Give a toy pickup's cab its dark windows, in one piece that needs no fastening.

- The cab is a hollow shell, open below. Inside, its foot runs from x −38.6 to 32.2 and is 61.2 mm wide. Its walls lean in toward a ceiling at 23.6 mm height, from about x −30 to 9 and 49 mm wide.
- Window openings in all four sides run up from the foot, to 19.5 mm at most.
- Two posts, 4.6 mm across at the foot and slightly thicker above, hang from the ceiling at x −24 and 1 on the centre line. A web about 1 mm thick joins them, from the ceiling down to 11 mm.
- The cab is then screwed down on a flat plinth, which closes it.
- The piece carries none of the cab's load, but fingers and knocks reach it through the openings. It should look like tinted glass.
- 100,000 a year, at the lowest cost.

Six separate panes would each need fixing, so this is one inner shell that shows through every opening. Cab and plinth shut it in, and it needs neither glue nor screws.

Smoked transparent ABS (MABS) is tough, and gives a glossy, glass-like face. Smoked polystyrene is glossy too and costs a little less, but it is brittle, and breaks at about 2% stretch. The cab's load passes the piece by, yet fingers and knocks reach it through the openings, and a broken pane has sharp edges. MABS must be dried before it is moulded.

The shell follows the cab's inner walls with 0.25 mm of play, so it drops in without force and doesn't take up the cab's load. It is 1.3 mm thick in the roof and about 1.2 mm in the leaning walls. The same lean that the cab's walls have lets it off the mould's core. The lowest 1.2 mm doesn't share that lean, and would grip the core if it stood upright, so it has 1° of draft, which takes only 0.02 mm.

Its roof is cut through for the cab's posts, with 5.6 mm holes, and for the web between them, with a 3 mm slot. The piece can then rise past them to its place. The mould parts at the foot and is gated in the rear window.

CAD program (build123d, mm):

```python
"""Glazing, in smoked transparent ABS (MABS)."""

import functools
from build123d import *

WALL = 1.4
DRAFT = 1
BOSS_D = 5
CAB_FOOT, CAB_ROOF, CAB_SILL, CAB_HEIGHT, CAB_EDGE = (-40, 34, 32, 8), (-31, 9, 25.5, 7), 1.2, 25, 4.5
SILL_INSET = 0.021  # 1 degree of draft over the sill's height
GLAZING_T = 1.3
GLAZING_PLAY = 0.25
CAB_SCREWS = [(-24, 0), (1, 0)]
CAB_WEB_T = 1


def both(*points):
    """Each point, on the left and on the right."""
    return [(x, side * y) for x, y in points for side in (1, -1)]


def slab(x0, x1, y0, y1, radius=0, twice=False):
    """A rectangle between its edges; twice: on both sides of the car."""
    centre, size = ((x0 + x1) / 2, (y0 + y1) / 2), (abs(x1 - x0), abs(y1 - y0))
    with BuildSketch() as sketch:
        with Locations(*(both(centre) if twice else [centre])):
            RectangleRounded(*size, radius) if radius else Rectangle(*size)
    return sketch.sketch


def discs(points, d):
    with BuildSketch() as sketch:
        with Locations(*points):
            Circle(d / 2)
    return sketch.sketch


def joined(*sketches):
    with BuildSketch() as sketch:
        for each in sketches:
            add(each)
    return sketch.sketch


def pull(sketch, z0, z1, draft=DRAFT, mode=Mode.ADD):
    """Extrudes a sketch from z0 to z1, narrowing by the draft."""
    solid = extrude(sketch, abs(z1 - z0), taper=draft, mode=Mode.PRIVATE)
    add(Pos(0, 0, z0) * (solid if z1 > z0 else solid.mirror(Plane.XY)), mode=mode)


def cut(sketch, z0, z1, draft=0):
    pull(sketch, z0, z1, draft, Mode.SUBTRACT)


def pad_plan(size, t=0):
    x0, x1, half, radius = size
    return slab(x0 + t, x1 - t, t - half, half - t, radius - t)


@functools.cache
def cab_form(t=0):
    with BuildPart() as form:
        lean = 1.3 * t  # the screen slopes, so its wall is measured wider
        for size, z, inset in ((CAB_FOOT, 0, 0), (CAB_FOOT, CAB_SILL, SILL_INSET), (CAB_ROOF, CAB_HEIGHT, 0)):
            with BuildSketch(Plane.XY.offset(z)):
                add(pad_plan((size[0], size[1] + t - lean, *size[2:]), t + inset))
        loft(ruled=True)
        if t:
            cut(slab(-60, 60, -60, 60), CAB_HEIGHT - t, CAB_HEIGHT)
        fillet(form.edges().group_by(Axis.Z)[-1], CAB_EDGE - t)
    return form.part


def cab_web(t):
    return slab(CAB_SCREWS[0][0], CAB_SCREWS[1][0], -t / 2, t / 2)


with BuildPart() as glazing:
    add(cab_form(WALL + GLAZING_PLAY))
    add(cab_form(WALL + GLAZING_PLAY + GLAZING_T), mode=Mode.SUBTRACT)
    cut(joined(discs(CAB_SCREWS, BOSS_D + 0.6), cab_web(CAB_WEB_T + 2)), 15, CAB_HEIGHT)

result = glazing.part
```
